The exhaust of a vane air motor leaves through its round end cover, and has to be quietened on the way. Two of these parts lie one on the other inside the cover.

- Cover bore where they lie: 148.4 to 149.4 mm, tapered by draft.
- Three round posts stand in the cover at radius 48, 120° apart, 14.8 to 15.8 mm thick there.
- A ring-shaped rib holds the pair off the cover's floor. From the rib's top to the motor's bearing cap, 42 mm across, is 19 mm.
- Behind the rib the air leaves by twelve 8 mm holes.
- Cold, wet air with oil mist, in pulses.
- No air may slip past the edge.
- Must be replaceable by the user without special tools; 3,000 a year.

Felt damps the pulses, lets air through and doesn't mind oil. Each pad is 10 mm thick, so two make 20 mm in a 19 mm space: the bearing cap presses them against the rib and no fastener is needed.

The edge has to seal, so the pad is larger than its bore: 150 mm in at most 149.4 mm. The three holes are 14 mm on posts of at least 14.8 mm, so the felt grips them as well. Because it is soft, the draft of the casting doesn't matter.

The face is about 17,200 mm², 28 times the area of the outlet holes. The air therefore crosses the felt slowly, with little back-pressure on the motor.

With straight edges and only round holes, a steel-rule die cuts it in one stroke. Both pads are the same, and the three-fold pattern means they can't go in wrong.

The model, in CadQuery:

```python
"""Muffler pad."""

import cadquery as cq

FELT = 10

result = (
    cq.Workplane("XY")
    .circle(75)
    .extrude(FELT)
    .faces(">Z")
    .workplane()
    .polarArray(48, 90, 360, 3)
    .hole(14)
)
```
